Above its O-ring, the 15.94 mm stem of a hand-operated vacuum valve has a second seal: two equal rings, stacked 4 mm high on the flat floor of a 22 mm box. A spring-loaded gland presses on them with 0.9 kN, the stem makes quarter turns, and the rings also steady it sideways. They must bear 150 °C in a bake, and 4,000 are needed a year.

Plain rectangular rings are enough here, because the gland does the spreading. PTFE turns easily on the stem, bears the bake and flows slightly under load, which is what makes it seal.

Each ring is 2 mm thick, 22.04 mm outside and 15.90 inside. That is 0.04 mm tight on both box and stem, so the rings touch all round before any load comes on and centre the stem at once. The gland's 0.9 kN on the 181 mm² between stem and box is 5 MPa, which keeps them spread.

They are turned and parted from sintered tube. A moulding tool would save little on so plain a ring, and turning holds the small grip on both diameters.

CAD program (CadQuery, mm):

```python
"""Packing ring. Turned a little tight on stem and box; the gland spreads it further."""

import cadquery as cq

STEM_D, STEM_PLAY = 16, 0.06
BOX_D = 22
PACKING_T = 2
PACKING_GRIP = 0.04

result = (
    cq.Workplane("XY")
    .circle((BOX_D + PACKING_GRIP) / 2)
    .circle((STEM_D - STEM_PLAY - PACKING_GRIP) / 2)
    .extrude(PACKING_T)
)
```
